In a small gripper, air drives a second piston forward round the main rod, to push the heels of two jaw levers. The datum is the floor of the housing's slot, forward positive.

- Behind the floor: a 10 mm bore, and an air hole that ends at -8.8 mm and must stay open.
- Ahead of it: a slot 6.5 mm wide and 23 mm across. The floor is the piston's rear stop; from there it travels up to 1.5 mm forward.
- Two 4 mm rollers, 4 mm long, bear on it 8.9 mm either side of the axis, their backs at 3.4 mm when it is home.
- Lever forks reach behind the rollers' contact face, by up to 1.5 mm near the axis and not at all beyond 5.4 mm from it.
- The rod is 3.97 mm. Seals are a 10 x 6.5 x 1.4 mm packing and a 4 x 7 x 2.1 mm U-cup.
- Each roller presses with up to 79 N.
- 3,000 a year, unoiled air.

The rollers lie outside the bore, so the piston needs two lugs that reach into the slot. I turn a flanged ring from 7075 and mill two flats, which leaves lugs 6.3 mm wide and 22 mm across. The slot guides them and keeps the ring from turning. Hard anodising gives the sliding faces wear resistance.

At the edge of its seat, 6.5 mm from the axis, a lug is 3.4 mm thick, and 79 N acts 2.4 mm further out. The weakest section is beside the skirt, where the dished front leaves 2.5 mm: 79 x 2.4 / 6.6 = 29 MPa. Outward the lug tapers to 1.3 mm.

The skirt is 8.7 mm long, 0.1 mm short of the air hole, and carries the packing in a 1.8 mm groove. The U-cup snaps in behind a 6 mm rim at the rear. A dish 1.8 mm deep in the front face clears the forks.

The part in build123d (millimetres):

```python
"""Ring piston. z runs forward from the skirt's rear end; with the piston home, the slot's floor is at z = 8.7."""

from build123d import *

SLIDE = 0.08  # play of pistons and plugs, off the shaft, before anodising
LEAD = 0.3  # lead-in chamfer
BORE = 10
GLAND_W = 1.3
PACKING_D = 6.5
PACKING_SLOT = 1.8
CUP_D = 7
CUP_SLOT = 2.5
CUP_MOUTH, CUP_AT = 6, 0.6  # the cup snaps in behind a low rim
ROD_BORE = 4.05
RING_L, RING_LAND = 8.7, 4  # the ring piston's skirt, and where its packing's groove begins
LUG_D, LUG_W, LUG_T, LUG_TIP = 22, 6.3, 3.4, 1.3
LUG_SEAT_D = 13  # bears on the slot's floor when the jaws are open
DISH_D, DISH_FLOOR_D, DISH_DEPTH = 12.4, 7.4, 1.8  # clears the forks


def revolved(outline, plane=Plane.XZ, mode=Mode.ADD):
    """Revolves an outline of (radius, length) about the plane's upright axis."""
    with BuildSketch(plane, mode=Mode.PRIVATE) as half:
        Polygon(*outline, align=None)
    revolve(half.sketch, Axis(plane.origin, plane.y_dir), mode=mode)


def gland(at, d, floor, width=GLAND_W):
    """The four corners of a groove in a diameter d."""
    return [(d / 2, at), (floor / 2, at), (floor / 2, at + width), (d / 2, at + width)]


def ring_outline():
    skirt, face = BORE - SLIDE, RING_L + LUG_T
    return [(CUP_MOUTH / 2 + LEAD, 0), (skirt / 2 - LEAD, 0), (skirt / 2, LEAD), *gland(RING_LAND, skirt, PACKING_D, PACKING_SLOT), (skirt / 2, RING_L),
            (LUG_SEAT_D / 2, RING_L), (LUG_D / 2, face - LUG_TIP), (LUG_D / 2, face), (DISH_D / 2, face), (DISH_FLOOR_D / 2, face - DISH_DEPTH),
            (ROD_BORE / 2, face - DISH_DEPTH), *gland(CUP_AT, ROD_BORE, CUP_D, CUP_SLOT)[:0:-1], (CUP_MOUTH / 2, CUP_AT), (CUP_MOUTH / 2, LEAD)]


with BuildPart() as ring:
    revolved(ring_outline())
    with PolarLocations(LUG_W / 2, 2):  # two flats leave the lugs, which the slot guides
        with Locations((0, 0, RING_L)):
            Box(LUG_D, LUG_D, LUG_T, align=(Align.MIN, Align.CENTER, Align.MIN), mode=Mode.SUBTRACT)

result = ring.part
```
